This link carries a welding torch's crash sensor beside the tool flange of a robot. Positions: x from the flange's axis, heights from the flange's face, minus pointing away from the robot.

- It bolts sideways to a bracket, whose face lies at y 6: M6 threads at x 57, height −11 and x 44, height −19; 3 mm pins at x 50.5, height −15 and x 64, height −6.5.
- The sensor hangs below it at x 106. Its head is 26 × 12 mm, with its top at height +18, one M6 thread 16 mm deep, and 3 mm pins 9 mm to either side along x.
- The round wrist end, 63 mm in diameter, must stay clear.
- Sensor, clamp and torch weigh 1.1 kg, centred at x 130, height −56; allow 3 g.
- After a change, the torch must return to its point.
- 400 a year.

The sensor's seat lies 29 to 37 mm higher than the bracket's screws, so the link is cranked: a lower end round the two screws, rising outward to a level arm. All of that is one outline, so it is milled from 12 mm plate in 6061-T6, and the width matches the sensor's head.

The arm is 11 mm deep over the sensor, with a flat underside. An M6 × 25 screw then reaches 14 mm into the 16 mm thread. Two blind 3 mm holes take the sensor's pins, and two through holes those of the bracket. The screws have 6.6 mm clearance holes, so the pins alone decide the position.

Strength is no issue: 1.1 kg at 3 g is 32 N, which can act in any direction. Its centre lies 41 mm outboard of the arm's inner end and 80 mm below the arm's middle. Sideways, that bends the 12 × 11 mm arm with 1.3 N m and twists it with 2.6 N m, together about 15 MPa there; 6061-T6 yields at about 240 MPa. Room for the 6.6 mm hole sets the width, with 2.7 mm left on each side.

The model, in CadQuery:

```python
"""Torch link. The origin lies on the flange's axis, 110 above the flange's face: z is the height from that face, less 110."""

import math
import cadquery as cq

CLEARANCE = {3: 3.4, 4: 4.5, 5: 5.5, 6: 6.6, 8: 9, 10: 11, 12: 13.5, 16: 18}
DRILL_POINT = 140


def tangent_path(circles):
    """Lines and arcs anticlockwise round circles (u, v, r); a negative r is a hollow. Gives (start, middle, end) of each arc."""
    rings = [(complex(u, v), r) for u, v, r in circles]
    normals = []
    for (a, ra), (b, rb) in zip(rings, rings[1:] + rings[:1]):
        sine = (ra - rb) / abs(b - a)
        normals.append((b - a) / abs(b - a) * complex(sine, -math.sqrt(1 - sine * sine)))
    arcs = []
    for (c, r), arrive, leave in zip(rings, normals[-1:] + normals, normals):
        turn = leave / arrive
        sweep = math.copysign(math.atan2(turn.imag, turn.real) * math.copysign(1, r) % math.tau, r)
        middle = arrive * complex(math.cos(sweep / 2), math.sin(sweep / 2))
        arcs.append(tuple((p.real, p.imag) for p in (c + r * arrive, c + r * middle, c + r * leave)))
    return arcs


def outline(plane, circles):
    arcs = tangent_path(circles)
    path = cq.Workplane(plane).moveTo(*arcs[0][0])
    for (_, middle, end), following in zip(arcs, arcs[1:] + arcs[:1]):
        path = path.threePointArc(middle, end).lineTo(*following[0])
    return path.close()


PIVOT = (57, -121)
PIVOT_LOCK = (44, -129)
LINK_THICK = 12
SENSOR_X = 106
SENSOR_TOP = -92
SPRING_PIN = 3
SENSOR_PIN_LENGTH = 10
LINK_PINS = [(50.5, -125), (64, -116.5)]
SENSOR_PINS = [(SENSOR_X + u, 0, SENSOR_TOP) for u in (-9, 9)]
LINK_OUTLINE = [(*PIVOT_LOCK, 8), (*PIVOT, 10), (89, SENSOR_TOP - 8, -8), (138, SENSOR_TOP + 3, 3), (138, SENSOR_TOP + 8, 3), (84, SENSOR_TOP - 1, 12)]

link = (
    outline("XZ", LINK_OUTLINE)
    .extrude(LINK_THICK / 2, both=True)
    # bracket's screws and spring pins
    .copyWorkplane(cq.Workplane("XZ", origin=(0, -LINK_THICK / 2, 0)))
    .pushPoints([PIVOT, PIVOT_LOCK])
    .hole(CLEARANCE[6])
    .copyWorkplane(cq.Workplane("XZ", origin=(0, -LINK_THICK / 2, 0)))
    .pushPoints(LINK_PINS)
    .hole(SPRING_PIN)
    # sensor's screw
    .copyWorkplane(cq.Workplane("XY", origin=(0, 0, SENSOR_TOP + 11)))
    .pushPoints([(SENSOR_X, 0)])
    .hole(CLEARANCE[6])
)

# sensor's pins: blind holes from below, with the drill's point
depth = SENSOR_PIN_LENGTH / 2 + 1
point = SPRING_PIN / 2 / math.tan(math.radians(DRILL_POINT / 2))
pin_hole = (
    cq.Workplane("XZ")
    .polyline([(0, -1), (SPRING_PIN / 2, -1), (SPRING_PIN / 2, depth), (0, depth + point)])
    .close()
    .revolve(360, (0, 0, 0), (0, 1, 0))
)
for spot in SENSOR_PINS:
    link = link.cut(pin_hole.translate(spot))

result = link
```
